The main body half of a small gripper, closed by a cover on the plane y 0. Datum: the wrist's output plane, z along the tool, this half at positive y.

- Wrist flange: 40 in diameter, 13 long, with radial M3 threads at z 9, 60 and 120 degrees from x.
- Gearmotor: 16 in diameter, z 24 to 62; over its last 8 mm, toward the tip, it is 16 square.
- Worm: 14 across, z 72 to 88; its 13 × 5 bearing sits at z 90 to 95 and takes 225 N of thrust toward the tip.
- Finger pivots: 3 mm pins along y at (±18, 80) and (±31, 72) in x, z. Links fill y up to 8.3. Tooth force: 112 N at each inner pivot.
- Worm wheels of 24 teeth, module 1, sit on the inner pivots; fingers must be kept out of the mesh. Round each wheel goes a guard of sintered PA12, 30 in diameter and 10 wide, cut flat at 7.4 from the tool's axis.
- Camera: 76 × 18 × 23, centred at y 71, from z 33, looking along z; held by adhesive tape.
- Tapping screws, 2.2 mm: four along y hold the cover, at (±14, 22) and (±14, 55) in x, z; two along z hold the camera's window on the plane z 58, at (±22, 52) in x, y.
- 100 a year.

One piece has to hold a motor, a worm, four pivots and a camera in line. Sintered PA12 makes all these pockets at once and needs no mould. Only the pivots are reamed, to 3.05.

Splitting the body through the tool's axis lets motor, worm and bearing be laid in from the side. The motor's square front keys it against turning. Beyond the bearing a wall takes the thrust; 225 N on the ring between 13.1 and 9 is about 3 MPa.

Slots on both sides, open toward the tip, let the links swing. A solid block 18 wide stays between them and encloses the worm. Pockets in it hold separate guards for the wheels' teeth. Sintered parts vary by some 0.2, so in pockets just 10 wide across y, as the guards are, a thick guard would hold the cover open. In this half the pockets therefore go 5.2 deep, not 5, and the cover's designer is asked for the same 5.2. Together that makes 10.4, so a guard of 10.2 still fits where the pockets come out 0.2 narrow.

Outside the slots 6.4 mm of wall remains. Each pivot's bore goes 3.7 deep into it and ends blind, so no pin can creep out. With 0.3 left free at the pin's end, the tooth force alone gives 112 / (2 × 3 × 3.4) = 5.5 MPa.

A hollow pod with 2 mm walls, 1.4 where its sides slant, carries the camera, and a hole leads its cable in.

The model, in FreeCAD:

```python
"""Palm."""

import math

import FreeCAD as App
import Part
from FreeCAD import Vector

SEAM = 0.4
SMALL_R = 23
PALM, PALM_Z = (82, 30), (60, 98)
POD_Z = (31, 58)
POD_W = 90
POD_DEEP = 86
LINK_T = 3
LINK_Y = 5.3
CRANK_AT, FOLLOWER_AT = (18, 80), (31, 72)
MODULE = 1
WHEEL_TEETH = 24
WORM_D = 12
WORM_Z = (72, 88)
WHEEL_FACE = 7
WHEEL_HUB_D, WHEEL_HUB_W, GUARD_D, GUARD_FROM, WORM_BLOCK = 18.6, 10, 30, 7.4, 18
TEETH_ROOM, TEETH_ROOM_W = MODULE * (WHEEL_TEETH + 3), WHEEL_FACE + 0.6
PALM_SCREWS = [(sx * 14, z) for sx in (-1, 1) for z in (22, 55)]
FLANGE_SCREW_Z = 9
POD_SCREWS = [(-22, 52), (22, 52)]
CLEAR = {2: 2.4, 2.2: 2.6, 2.5: 2.9, 2.9: 3.4, 3: 3.4, 4: 4.5, 5: 5.5}
PILOT = {2.2: 1.7, 2.9: 2.3}
Z = Vector(0, 0, 1)
ORIGIN = [(0, 0)]
PLAN = App.Placement()
FRONT = App.Placement(Vector(0, 0, 0), App.Rotation(Vector(1, 0, 0), 90))  # profiles in (x, z) rise along -y


def polar(r, degrees):
    return r * math.cos(math.radians(degrees)), r * math.sin(math.radians(degrees))


def pad(face, start, end, on=PLAN):
    """Extrudes a face between two heights over a plane."""
    solid = face.translated(Vector(0, 0, start)).extrude(Vector(0, 0, end - start))
    return solid.transformed(on.toMatrix())


def rounds(d, start, end, at=ORIGIN, on=PLAN):
    return [Part.makeCylinder(d / 2, end - start, Vector(x, y, start)).transformed(on.toMatrix()) for x, y in at]


def slab(size, start, end):
    return Part.makeBox(size[0], size[1], end - start, Vector(-size[0] / 2, -size[1] / 2, start))


def block(x, y, z):
    return Part.makeBox(abs(x[1] - x[0]), abs(y[1] - y[0]), abs(z[1] - z[0]), Vector(min(x), min(y), min(z)))


def outline(corners):
    """A polygon; a third number rounds that corner."""
    points = [Vector(c[0], c[1], 0) for c in corners]
    spots, arcs = [], []
    for k, corner in enumerate(corners):
        here = points[k]
        if len(corner) == 3:
            r = corner[2]
            before = (points[k - 1] - here).normalize()
            after = (points[(k + 1) % len(points)] - here).normalize()
            half_angle = before.getAngle(after) / 2
            reach = r / math.tan(half_angle)
            middle = here + (before + after).normalize() * (r / math.sin(half_angle) - r)
            first, last = here + before * reach, here + after * reach
            spots.append((first, last))
            arcs.append(Part.Arc(first, middle, last).toShape())
        else:
            spots.append((here, here))
            arcs.append(None)
    edges = []
    for k, (first, last) in enumerate(spots):
        edges.append(Part.LineSegment(spots[k - 1][1], first).toShape())
        if arcs[k]:
            edges.append(arcs[k])
    return Part.Face(Part.Wire(edges))


def turned(profile, on=PLAN):
    """Revolves an outline of (radius, z) points."""
    face = outline(profile).transformed(FRONT.toMatrix())
    return face.revolve(Vector(0, 0, 0), Z, 360).transformed(on.toMatrix())


def countersunk(d, face, depth, on=PLAN):
    """A hole for an ISO 10642 head; a negative depth goes down from the face."""
    head, shank = 1.12 * d, CLEAR[d] / 2
    seat = face + math.copysign(head - shank, depth)
    return turned([(0, face), (head, face), (shank, seat), (shank, face + depth), (0, face + depth)], on)


RADIALS = [App.Placement(Vector(0, 0, FLANGE_SCREW_Z), App.Rotation(Z, Vector(*polar(1, a), 0)))
           for a in (60, 120, 240, 300)]
GRIP_MOTOR_Z, NOSE_Z = (24, 62), 90
WORM_TIP = WORM_D / 2 + MODULE
PIVOT_BORE = 3.05
PALM_PIVOTS, PIVOT_DEEP, PALM_GAP = [(s * x, z) for s in (-1, 1) for x, z in (CRANK_AT, FOLLOWER_AT)], 12.3, LINK_Y + LINK_T + 0.3


def pod_outline(inset):
    half, deep = POD_W / 2 - inset, POD_DEEP - inset
    side = [(14 - inset, 16 + inset * 4), (18 - inset, 36), (half, 62, 9), (half, deep, 9 - inset)]
    return outline(side + [(-x, *rest) for x, *rest in reversed(side)])


def palm():
    """Both halves of the gripper's body as one."""
    (wide, thick), (start, end) = PALM, PALM_Z
    body = pad(outline([(-18, start - 12), (18, start - 12), (wide / 2, start + 2, 8), (wide / 2, end - 14, 8), (22, end, 8),
                        (-22, end, 8), (-wide / 2, end - 14, 8), (-wide / 2, start + 2, 8)]), -thick / 2, thick / 2, FRONT)
    body = body.makeFillet(3, [e for e in body.Edges if abs(e.CenterOfMass.y) > 1])
    body = body.fuse(turned([(0, SEAM), (SMALL_R, SEAM), (SMALL_R, start, 12), (13, start + 14), (0, start + 14)]))
    body = body.fuse(pad(pod_outline(0), *POD_Z))
    body = body.cut(pad(pod_outline(2), POD_Z[0] + 2, POD_Z[1]))
    body = body.fuse(rounds(6, POD_Z[0] + 1, POD_Z[1], POD_SCREWS))
    body = body.cut(rounds(PILOT[2.2], POD_Z[1] - 7, POD_Z[1], POD_SCREWS))
    body = body.cut(rounds(40.1, 0, 50))
    for x, z in PALM_SCREWS:
        body = body.fuse(block((x - math.copysign(4, x), x + math.copysign(6.5, x)), (-6, 9), (z - 4, z + 4)))
    body = body.cut(rounds(16.2, 45, GRIP_MOTOR_Z[1] + 0.1))
    body = body.cut(slab((16.2, 16.2), GRIP_MOTOR_Z[1] - 8.1, GRIP_MOTOR_Z[1] + 0.1))
    body = body.cut(rounds(11, start, start + 6))
    for s in (-1, 1):  # a block round the worm stays between the links' slots; its pockets key the guards by their flats
        wheel = [(s * CRANK_AT[0], CRANK_AT[1])]
        body = body.cut(block((s * WORM_BLOCK / 2, s * 50), (-PALM_GAP, PALM_GAP), (start + 4, end)))
        guard = rounds(GUARD_D + 0.2, -WHEEL_HUB_W / 2 - 0.2, WHEEL_HUB_W / 2 + 0.2, wheel, FRONT)[0]  # a thick guard mustn't hold the cover open
        body = body.cut(guard.cut(slab((2 * GUARD_FROM - 0.2, thick), start, end)))
        body = body.cut(rounds(WHEEL_HUB_D + 1, -LINK_Y, LINK_Y, wheel, FRONT))
        body = body.cut(rounds(TEETH_ROOM, -TEETH_ROOM_W / 2, TEETH_ROOM_W / 2, wheel, FRONT))
    body = body.cut(rounds(2 * WORM_TIP + 1, start + 4, WORM_Z[1] + 0.5))
    body = body.cut(rounds(13.1, NOSE_Z - 0.1, NOSE_Z + 5.1))  # seat of the 624 bearing, which takes the worm's thrust
    body = body.cut(rounds(9, NOSE_Z - 3, NOSE_Z + 6))
    body = body.cut(rounds(4.5, NOSE_Z, end))
    body = body.cut(rounds(PIVOT_BORE, -PIVOT_DEEP, PIVOT_DEEP, PALM_PIVOTS, FRONT))
    body = body.cut(rounds(8, -30, -15, [(0, 42)], FRONT))  # cable way to the camera
    body = body.cut(rounds(PILOT[2.2], -9, 0, PALM_SCREWS, FRONT))
    body = body.cut(rounds(CLEAR[2.2], 0, 30, PALM_SCREWS, FRONT))
    body = body.cut(rounds(4.8, 3, 30, PALM_SCREWS, FRONT))
    for radial in RADIALS:
        body = body.cut(countersunk(3, SMALL_R - 0.3, -5, radial))
        body = body.cut(rounds(6.72, SMALL_R - 0.3, SMALL_R + 1, on=radial))
    return body


half = palm().common(block((-100, 100), (0, 100), (-10, 110)))

result = half.removeSplitter()
Part.show(result)
```
